This arm carries one rotor of a folding quadcopter and swings 122° clockwise, seen from above. Datum: pivot axis and the thrust face under the arm; x runs along the open arm.

- Pivot: post 3.4 across; hold-down face at z 4.65; fork from z 0.4 to 4.8. Stop edges lie 3 mm either side of the pivot's centre.
- Detent: a spring leaf 158° anticlockwise from x, inner face at radius 3.3, hangs from above past the arm down to z 0.1. From there up to z 2.4 it has a groove 1.1 wide, 0.3 deep, 40° flanks.
- Motor: 7 x 16, axis at x 21, top at z 8.6, put in from below; propeller underside at z 10.2.
- Motor cup: 9.6 across, rim at z 4, slot 6.1 wide toward the pivot. Its outer lug is 3.2 wide, z 1 to 3.5, out to radius 4.85.
- Two 0.6 mm leads run from cup to pivot.

Thrust is 0.2 N, motor torque 2.7 mN·m at stall. 200,000 a year.

Thrust bends the arm by only 0.2 N x 21 mm = 4 N·mm, so the interfaces shape it more than strength does. ABS suits the springy parts, and one moulding holds them all.

The beam is 6 mm wide to meet both stops. Its top is flat at z 4.6 near the pivot, under the fork's ceiling, and arched further out. A channel below takes the leads, pinched by two pairs of ribs 0.55 mm apart.

The root is a 5.8 mm ring with 0.1 mm of play on the post. Its two teeth stand 128° apart, 6° more than the swing, so each bears on one flank of the groove and presses the arm against its stop.

The motor sleeve is 9 mm across, with four crush ribs at 6.9 mm and a 1.1 mm roof that takes the thrust. Four notches let air through. A loop snaps over the cup's lug; its legs are 4.9 mm long and 0.9 thick, so they strain 1.5 x 0.9 x 0.35 / 4.9² = 2 %.

CAD program (CadQuery, mm):

```python
"""Front arm B. Here the thrust face lies at z 15.8, so heights are 15.8 more than in the brief."""

from math import degrees, radians, tan
import cadquery as cq

DRAFT = 1.0
PIN_SLOPE = tan(radians(0.6))
WALL = 1.1
PLAY = 0.2
LEAD_IN = 0.3
FRONT_FOLD = 122
POST_D = 3.4
PIVOT_PLAY, END_PLAY = 0.1, 0.1  # across the post and along it
THRUST_Z = 15.8
NECK_D, ROOT_Z = 5.8, THRUST_Z + END_PLAY / 2
DETENT_ANGLE, DETENT_FLANK = 158, 40
DETENT_DEPTH = 0.2
TOOTH_R, TOOTH_LAND, TOOTH_Z = 3.65, 0.25, (16.8, 17.8)  # between these heights the tooth slopes back to the neck, and leads the leaf in
LEAF_GROOVE_W = 1.1
ARM_L, ARM_W = 21, 6
BEAM_Z = (16.7, 17.8, 20.4, 21.2)  # bottom, top of the upright flank, flat by the root, crest
BEAM_FLAT_L = 10
CHANNEL = ((1.35, 16), (1.3, 17.6), (0.9, 18.9))  # half width and z of the lead channel
LEAD_EXIT = 4  # through the flank, inside the fork
LEAD_CLIPS, CLIP_GAP = (8, 13.5), 0.55  # pairs of ribs pinch the leads in the channel
SLEEVE_D = 9
SLEEVE_TOP_Z, SLEEVE_HOLE_D = 25.5, 4.2
NOTCH_W, NOTCH_R, NOTCH_Z = 1.9, 3.3, 22.9
NOTCH_BEVEL_R, COLLAR_H = 3.7, 0.6
CUP_TOP_Z = 19.8
CUP = ((4.8, CUP_TOP_Z), (4.7, 14), (4.55, 8.2), (2.2, 0))  # radius and z
LUG_W = 3.2
LUG_Z = (16.8, 19.3)
LOOP_R, LOOP_PLAY = 4.5, 0.1
LOOP_T, LOOP_LEG_W = 0.9, 1.2
LOOP_ROOT_Z = 21.6
MOTOR_D = 7
MOTOR_TOP_Z = SLEEVE_TOP_Z - WALL
MOTOR_RIBS_D, MOTOR_RIB_R = MOTOR_D - 0.1, 0.3  # four crush ribs grip the can


def mirrored(points):
    return [*points, *((-x, y) for x, y in reversed(points))]


def block(x, y, z):
    """The box between three pairs of limits."""
    return cq.Workplane(origin=(x[0], y[0], z[0])).box(x[1] - x[0], y[1] - y[0], z[1] - z[0], centered=False)


def pin(x, y, d, z_from, z_to):
    """A drafted boss, peg or core pin, of diameter d at its free end z_to."""
    r = d / 2
    return turned([(0, z_from), (r + abs(z_to - z_from) * PIN_SLOPE, z_from), (r, z_to), (0, z_to)]).translate((x, y, 0))


def seat(d, z_mouth, z_end, grip):
    """A drafted hole with a lead-in, plain over its last stretch."""
    r = d / 2
    mouth = r + (z_end - z_mouth - grip) * PIN_SLOPE
    return turned([(0, z_mouth), (mouth + LEAD_IN, z_mouth), (mouth, z_mouth + LEAD_IN), (r, z_end - grip), (r, z_end), (0, z_end)])


def turned(profile):
    return cq.Workplane("XZ").polyline(profile).close().revolve(360, (0, 0), (0, 1))


def across(profile, x0, x1):
    """A (y, z) outline drawn out from x0 to x1."""
    return cq.Workplane("YZ", origin=(x0, 0, 0)).polyline(profile).close().extrude(x1 - x0)


def lengthwise(profile, y0, y1):
    """An (x, z) outline drawn out from y0 to y1."""
    return cq.Workplane("XZ", origin=(0, y1, 0)).polyline(profile).close().extrude(y1 - y0)


def beam():
    bottom, flank, flat, crest = BEAM_Z
    half = ARM_W / 2
    return (
        cq.Workplane("YZ")
        .polyline([(1.85, flat - 0.3), (half - 0.02, flank), (half, bottom), (-half, bottom), (0.02 - half, flank), (-1.85, flat - 0.3)])
        .threePointArc((0, crest), (1.85, flat - 0.3))
        .close()
        .extrude(ARM_L)
    )


LOOP_Y = ((LUG_W + PLAY) / 2, (LUG_W + PLAY) / 2 + LOOP_LEG_W)  # inside and outside of a leg


def snap_loop():
    """Hangs from the sleeve and snaps over the cup's lug: a stiff bar on two thin legs."""
    bar_z, root_z, root_x, (inner, outer) = LUG_Z[0] - LOOP_PLAY, LOOP_ROOT_Z, MOTOR_D / 2 - 0.1, LOOP_Y
    leg_x, bar_x, low, top = LOOP_R + LOOP_T, LOOP_R + WALL, bar_z - WALL, root_z + WALL
    outline = across(mirrored([(outer, low), (outer - (top - low) * PIN_SLOPE, top)]), 0, bar_x).edges("|X and <Z").fillet(0.9)
    leg = lengthwise(
        [(root_x, root_z), (LOOP_R - 0.04, root_z), (LOOP_R, low), (bar_x, low), (bar_x, bar_z), (leg_x, bar_z + 0.8), (leg_x - 0.04, root_z + 0.2), (LOOP_R - 0.2, top), (root_x, top)],
        -outer,
        outer,
    )
    leg = leg.edges(cq.selectors.NearestToPointSelector((LOOP_R - 0.04, 0, root_z))).fillet(LOOP_T / 3)
    gap = across(mirrored([(inner, bar_z), (inner + (top + 1 - bar_z) * tan(radians(DRAFT)), top + 1)]), 0, bar_x + 1)
    return outline.intersect(leg).cut(gap)


def detent_tooth():
    """On +x, with a lead-in on top."""
    tip, root_r, (high, top) = TOOTH_LAND / 2, NECK_D / 2 - 0.4, TOOTH_Z
    root = tip + (TOOTH_R - root_r) / tan(radians(DETENT_FLANK))
    return (
        cq.Workplane("XY", origin=(0, 0, ROOT_Z))
        .polyline([(root_r, -root), (TOOTH_R, -tip), (TOOTH_R, tip), (root_r, root)])
        .close()
        .extrude(top - ROOT_Z)
        .cut(lengthwise([(TOOTH_R, high), (TOOTH_R, top), (NECK_D / 2 - 0.1, top)], -root, root))
    )


def lead_clip(x):
    """Two ribs across the channel, with a lead-in between them."""
    bottom, (half, top) = BEAM_Z[0], (CHANNEL[0][0] + 0.2, CHANNEL[-1][1] + 0.2)
    gap = across(mirrored([(CLIP_GAP / 2 + 0.5, bottom), (CLIP_GAP / 2, bottom + 0.6), (CLIP_GAP / 2, top)]), x, x + WALL)
    return block((x, x + WALL), (-half, half), (bottom, top)).cut(gap)


def motor_seat(z_mouth, z_end, z_ribs):
    """A drafted bore with four straight crush ribs, which start with a lead-in at z_ribs."""
    room = seat(MOTOR_D, z_mouth, z_end, 0.5)
    rib = turned([(0, z_ribs), (0.1, z_ribs), (MOTOR_RIB_R, z_ribs + 1), (MOTOR_RIB_R, z_end + 1), (0, z_end + 1)])
    rib = rib.translate((MOTOR_RIBS_D / 2 + MOTOR_RIB_R, 0, 0))
    for a in range(45, 360, 90):
        room = room.cut(rib.rotate((0, 0, 0), (0, 0, 1), a))
    return room


def lead_exit():
    """Opens the beam's flank beside the neck; what stays above it holds the leads down."""
    return block((-1, LEAD_EXIT), (-ARM_W / 2 - 1, -CHANNEL[-1][0]), (BEAM_Z[0] - 1, CHANNEL[-1][1]))


bottom, _, flat, crest = BEAM_Z
half = ARM_W / 2

# flat that passes under the fork's ceiling
arm = beam().cut(lengthwise([(0, flat), (BEAM_FLAT_L, flat), (BEAM_FLAT_L + 1.2, crest + 0.1), (0, crest + 0.1)], -half, half))

# motor sleeve; its collar reaches down into the cup's slot, and stops short of the snap loop
sleeve = turned([(0, CUP_TOP_Z), (SLEEVE_D / 2 + 0.08, CUP_TOP_Z), (SLEEVE_D / 2 + 0.02, SLEEVE_TOP_Z - 0.3), (SLEEVE_D / 2 - 0.3, SLEEVE_TOP_Z), (0, SLEEVE_TOP_Z)])
arm = arm.union(sleeve.translate((ARM_L, 0, 0)))
collar_z = CUP_TOP_Z + COLLAR_H
collar = block((0, ARM_L - 1), (-half, half), (bottom, collar_z)).union(block((0, ARM_L + MOTOR_D / 2), (-ARM_W, ARM_W), (CUP_TOP_Z, collar_z)))
arm = arm.union(pin(ARM_L, 0, 2 * CUP[0][0] - 0.05, bottom, collar_z).intersect(collar))
arm = arm.union(snap_loop().translate((ARM_L, 0, 0)))

# steers the leads
slope = tan(radians(DRAFT))
gusset = (
    cq.Workplane(cq.Plane(origin=(1.9, -1.5, bottom), xDir=(1, -1, 0), normal=(-1, -1, 0)))
    .polyline([(-slope, -1), ((crest - bottom) * slope, crest - bottom), (-6, crest - bottom), (-6, -1)])
    .close()
    .extrude(10, both=True)
)
arm = arm.cut(across(mirrored(CHANNEL), 1, ARM_L).cut(gusset))
for x in LEAD_CLIPS:
    arm = arm.union(lead_clip(x))
arm = arm.cut(lead_exit())
arm = arm.cut(motor_seat(bottom - 0.5, MOTOR_TOP_Z, CUP_TOP_Z).translate((ARM_L, 0, 0)))
arm = arm.cut(pin(ARM_L, 0, SLEEVE_HOLE_D, SLEEVE_TOP_Z, MOTOR_TOP_Z))

notch = block((NOTCH_R, SLEEVE_D / 2 + 0.3), (-NOTCH_W / 2, NOTCH_W / 2), (NOTCH_Z, SLEEVE_TOP_Z + 1))
bevel = lengthwise([(NOTCH_BEVEL_R, SLEEVE_TOP_Z), (NOTCH_BEVEL_R + 1.2, SLEEVE_TOP_Z - 1), (NOTCH_BEVEL_R + 1.2, SLEEVE_TOP_Z)], -SLEEVE_D / 2, SLEEVE_D / 2)
for tool in (notch, bevel):
    for a in range(0, 360, 90):
        arm = arm.cut(tool.rotate((0, 0, 0), (0, 0, 1), a).translate((ARM_L, 0, 0)))

# root: each tooth bears on one flank of the leaf's groove, and so presses the arm against its stop
arm = arm.union(pin(0, 0, NECK_D, ROOT_Z, flat))
aside = degrees(((LEAF_GROOVE_W - TOOTH_LAND) / 2 - DETENT_DEPTH / tan(radians(DETENT_FLANK))) / TOOTH_R)
for angle in (DETENT_ANGLE - aside, DETENT_ANGLE + FRONT_FOLD + aside):
    arm = arm.union(detent_tooth().rotate((0, 0, 0), (0, 0, 1), angle))
arm = arm.cut(seat(POST_D - 0.04 + PIVOT_PLAY, ROOT_Z, flat, 0.5))  # drafted like the post

result = arm
```
